This part hangs a driven wheel under a steered plate. Origin: axle line, at the tyre's middle; the motor side is positive.

- Plate: underside 173 above the axle, 12 thick. M10 taps at −58 and +55 along the axle, 83 to each side. 8 mm dowels at (21, −83) and (−21, 83).
- Tyre: 270 × 80.
- Spindle: flange 142 seats at +43, spigot 70 to +47.5, six M8 on 126 from 30°.
- Motor: face at +65, pilot 110 × 5, four M8 on 145 at 45°, coaxial.
- Shaft coupling between them, 48 across: its clamp screw lies crosswise at +51.5, 19 above the axle, and needs a key from the side.
- Leads up to 12 mm thick cross above the tyre.

Load 9.8 kN up at the tyre, with 4.9 kN sideways at the floor. A second leg helps, but do not rely on it for strength. 400 a year.

The shape is a bent arm: a plate beside the tyre and a saddle over it. Milled from solid it would be mostly chips, and a weldment would need straightening, so I sand cast it in ductile iron with 1° of draft. Motor face, spindle pad and top are then milled.

The arm is 20 mm thick and stands 5 mm from the tyre. Its neck is 132 mm wide. With no help from the second leg, the moment there is 9,810 × 0.055 + 4,905 × 0.243 = 1,730 N·m, or 197 MPa on 8,800 mm³. Soft ductile grades yield at about 250.

Over the tyre the arch leaves a little over 5 mm. Two deep side beams carry the load to the plate. Between them a trough about 24 mm deep takes the leads. M10 screws enter from below into seats 49 mm under the top face.

An 8 mm hole through the arm's edge reaches the coupling screw.

The model, in CadQuery:

```python
"""Wheel carrier. z runs along the axle toward the motor, y is up and x is to the side; the origin is the brief's."""

import math
import cadquery as cq


class Holes:
    def __init__(self, kind, d, depth, at, way="+Z", through=False, head=None):
        self.kind, self.d, self.depth, self.at = kind, d, depth, at
        self.way, self.through, self.head = way, through, head


WAYS = {"+X": (1, 0, 0), "-X": (-1, 0, 0), "+Y": (0, 1, 0), "-Y": (0, -1, 0), "+Z": (0, 0, 1), "-Z": (0, 0, -1)}
PITCH = {3: 0.5, 4: 0.7, 5: 0.8, 6: 1, 8: 1.25, 10: 1.5}
CLEAR = {3: 3.4, 4: 4.5, 5: 5.5, 6: 6.6, 8: 9, 10: 11}
DOWEL_GRIP = 0.02  # a dowel is pressed into a hole from an undersize reamer, and slides in its H7 mate
EDGE_BREAK = 0.5


def polar(radius, angle):
    return radius * math.cos(math.radians(angle)), radius * math.sin(math.radians(angle))


def bolt_circle(pcd, count, start, z):
    return [(*polar(pcd / 2, start + 360 * k / count), z) for k in range(count)]


WHEEL_D = 270
AXLE_Z = WHEEL_D / 2
PLATE_Z, PLATE_T = 308, 12
BEAM_Y = 83
CARRIER_TAPS = Holes("tap", 10, PLATE_T, [(x, y, PLATE_T) for x in (-58, 55) for y in (-BEAM_Y, BEAM_Y)], "+Z", True)
CARRIER_DOWEL = (8, 20)
CARRIER_DOWELS_AT = [(21, -BEAM_Y, PLATE_T), (-21, BEAM_Y, PLATE_T)]
CARRIER_TOP, BRIDGE_LOW, BRIDGE_HALF, BRIDGE_END = PLATE_Z - AXLE_Z, 108, 95, -70
ARM_OUT, ARM_IN, PAD_Z, ARM_R, ARM_HALF, NECK_HALF, PAD_D, ARM_BORE = 65, 45, 43, 84, 73, 66, 144, 70
ARCH_R, ARCH_ROOT, TROUGH_R, TROUGH_HALF, CAST_ROUND, DRAFT, CAST_STOCK = 141, 3, 148, 72, 5, 1, 3
DRIVE_MOTOR = dict(pilot=110, pilot_high=5, pcd=145)
SPINDLE_PCD = 126
ARM_MOTOR_TAPS = Holes("tap", 8, 16, bolt_circle(DRIVE_MOTOR["pcd"], 4, 45, ARM_OUT))
ARM_SPINDLE_TAPS = Holes("tap", 8, ARM_OUT - PAD_Z, bolt_circle(SPINDLE_PCD, 6, 30, ARM_OUT), "+Z", True)
BRIDGE_SEAT = 124
BRIDGE_HOLES = Holes("drill", CLEAR[10], CARRIER_TOP - BRIDGE_LOW + 2, [(y, BRIDGE_LOW - 2, x) for x, y, _ in CARRIER_TAPS.at], "-Y", True, (17, BRIDGE_SEAT - BRIDGE_LOW + 2))
COLLAR = (28, 48, 15)
COLLAR_Z = 44
COLLAR_SCREW_Y = 19
COLLAR_KEY_HOLE = Holes("drill", 8, 47, [(ARM_HALF, COLLAR_SCREW_Y, COLLAR_Z + COLLAR[2] / 2)], "+X")
BRIDGE_DOWEL_HOLES = Holes("ream", CARRIER_DOWEL[0] - DOWEL_GRIP, 10, [(y, CARRIER_TOP, x) for x, y, _ in CARRIER_DOWELS_AT], "+Y")


def tap_drill(d):
    return round(d - PITCH[d] + 0.01, 1)


def ream_drill(d):
    return round(d - 0.2, 1)


def drilled_depth(holes):
    """How deep the drill's full diameter goes before the tap or the reamer."""
    if holes.through or holes.kind == "drill":
        return holes.depth
    return holes.depth + (2.5 * PITCH[holes.d] if holes.kind == "tap" else 1)


def drill(body, *rows):
    for holes in rows:
        steps = [(holes.d, holes.depth)]
        if drilled_depth(holes) > holes.depth:
            steps.append((tap_drill(holes.d) if holes.kind == "tap" else ream_drill(holes.d), drilled_depth(holes)))
        if holes.head:
            steps.append(holes.head)
        for point in holes.at:
            mouth = cq.Plane(origin=point, normal=WAYS[holes.way])
            for d, depth in steps:
                body = body.cut(cq.Workplane(mouth).circle(d / 2).extrude(-depth))
    return body


def disc(d, low, high):
    return cq.Workplane("XY", origin=(0, 0, low)).circle(d / 2).extrude(high - low)


def round_corners(section, radius, points):
    for x, y in points:
        section = section.reset().vertices(cq.selectors.NearestToPointSelector((x, y, 0))).fillet(radius)
    return section.reset()


def carrier_sketch(z, with_arm):
    """The section of the casting at z; it shrinks by the draft from the parting beyond the arm's outer face."""
    lean = (ARM_OUT - z) * math.tan(math.radians(DRAFT))
    top, low = CARRIER_TOP + CAST_STOCK + 2 - lean, BRIDGE_LOW - 1 + lean
    trough = (
        cq.Sketch()
        .push([(0, top)])
        .rect(2 * (TROUGH_HALF + lean), 2 * top)
        .reset()
        .circle(TROUGH_R + 1 - lean, mode="s")
    )
    section = (
        cq.Sketch()
        .push([(0, (low + top) / 2)])
        .rect(2 * (BRIDGE_HALF + 0.5 - lean), top - low)
        .reset()
        .face(trough, mode="s")
    )
    if with_arm:
        arm = cq.Sketch().circle(ARM_R - lean).rect(2 * (ARM_HALF - lean), 2 * ARM_R, mode="i")
        section = section.face(arm).push([(0, low / 2)]).rect(2 * (NECK_HALF - lean), low).reset().clean()
        throats = [(side * NECK_HALF, y) for side in (1, -1) for y in (low, ARM_R * 0.6)]
        section = round_corners(section, 2 * CAST_ROUND, throats)
    else:
        section = section.circle(ARCH_R - 1 + lean, mode="s").clean()
    floor = math.sqrt(TROUGH_R**2 - TROUGH_HALF**2)
    section = round_corners(section, CAST_ROUND, [(TROUGH_HALF, floor), (-TROUGH_HALF, floor)])
    return section.moved(cq.Location((0, 0, z)))


def carrier_casting():
    """The bent arm."""
    arm = cq.Workplane("XY").placeSketch(carrier_sketch(ARM_OUT, True), carrier_sketch(ARM_IN, True)).loft(ruled=True)
    bridge = cq.Workplane("XY").placeSketch(carrier_sketch(ARM_IN, False), carrier_sketch(BRIDGE_END, False)).loft(ruled=True)
    pad_high = ARM_IN - PAD_Z
    pad = cq.Solid.makeCone(PAD_D / 2 - pad_high, PAD_D / 2, pad_high, cq.Vector(0, 0, PAD_Z))
    arch_crown = cq.Vertex.makeVertex(0, ARCH_R, ARM_IN)
    return (
        arm.union(bridge)
        .union(cq.Workplane(obj=pad))
        .edges()
        .sort(lambda e: e.distance(arch_crown))[0]
        .fillet(ARCH_ROOT)
    )


above = cq.Workplane("XY", origin=(0, CARRIER_TOP, 0)).box(300, 50, 300, centered=(True, False, True))
carrier = (
    carrier_casting()
    .cut(above)
    .cut(disc(ARM_BORE, PAD_Z, ARM_OUT))
    .cut(disc(DRIVE_MOTOR["pilot"], ARM_OUT - DRIVE_MOTOR["pilot_high"] - 0.5, ARM_OUT))  # 130 frame servo: pilot 110, 4 M8 on 145
)
carrier = carrier.faces(">Y").edges().chamfer(EDGE_BREAK)
carrier = (
    carrier.faces(">Z")
    .edges("%CIRCLE")
    .filter(lambda e: abs(e.radius() - DRIVE_MOTOR["pilot"] / 2) < 0.01)
    .chamfer(EDGE_BREAK)
)

# it breaks the edge of the motor face
crown = (
    cq.Workplane("XY")
    .placeSketch(carrier_sketch(ARM_OUT, True))
    .extrude(BRIDGE_END - ARM_OUT - 1)
    .faces(">Z")
    .edges()
    .chamfer(EDGE_BREAK)
)
carrier = carrier.intersect(crown)
carrier = drill(carrier, ARM_MOTOR_TAPS, ARM_SPINDLE_TAPS, BRIDGE_HOLES, BRIDGE_DOWEL_HOLES, COLLAR_KEY_HOLE)

result = carrier
```
